A robot's vertical shaft slides 200 mm through two nuts. This part, one towards each end, sets the hard limits of travel.

The shaft is 20 mm h7, hardened, grooved and greased. The part slides on over its end, is set at any height and must hold without marking the shaft. It must also come off for service.

It lands flat on a urethane washer, 34 mm outside and 21 mm inside, fixed to the nut. The drive can press with 390 N.

One of the two sinks through a 42.5 mm opening in a plastic cap at the bottom of the stroke. It must pass there with at least 1 mm to spare.

The shaft is open to the room, so the part must not rust. Yearly need is 3,000, two to a robot.

A set screw would bruise the shaft, so this is a clamp ring: a 20 mm bore, one slit 1.5 mm wide and an M4 screw across it. At 4 kN the screw can grip with up to 2π × 0.1 × 4 = 2.5 kN on a greased shaft, against the drive's 390 N. The grooves and the ring's own stiffness take some of that.

The outside is 38 mm. It covers the whole 34 mm washer and leaves over 2 mm all round in the opening. Its edges are chamfered 0.8 mm so that they do not catch.

The screw lies 14.5 mm from the centre, with its head in a counterbore. One corner of the head stands 0.7 mm outside the ring, still 1.5 mm clear of the opening. The head's counterbore is 8 mm, so a height of 10 mm leaves 1 mm above and below it.

It is turned from 303 stainless, drilled across, slit and passivated; plating would wear off on the shaft.

The part in CadQuery (millimetres):

```python
"""Stop collar."""

import cadquery as cq

SHAFT_D = 20
COLLAR_D = 38
COLLAR_H = 10
COLLAR_SCREW_X = 14.5
COLLAR_SEAT = 4.5
SLIT = 1.5

# Ring, with a lead-in on each outer and bore corner
collar = (
    cq.Workplane("XY")
    .circle(COLLAR_D / 2)
    .circle(SHAFT_D / 2)
    .extrude(COLLAR_H)
)
collar = collar.edges("%CIRCLE").edges(cq.selectors.RadiusNthSelector(-1)).chamfer(0.8)
collar = collar.edges("%CIRCLE").edges(cq.selectors.RadiusNthSelector(0)).chamfer(0.4)

# Clamp screw: tapped through, with clearance and a head seat on the near side of the slit
screw = cq.Workplane("ZX", origin=(COLLAR_SCREW_X, COLLAR_D / 2, COLLAR_H / 2))
collar = collar.copyWorkplane(screw).hole(4)
collar = collar.copyWorkplane(screw).cboreHole(
    4.5, 8, COLLAR_D / 2 - COLLAR_SEAT, depth=COLLAR_D / 2
)

# Slit
slit = cq.Workplane("XY").box(COLLAR_D, SLIT, COLLAR_H, centered=(False, True, False))

result = collar.cut(slit)
```
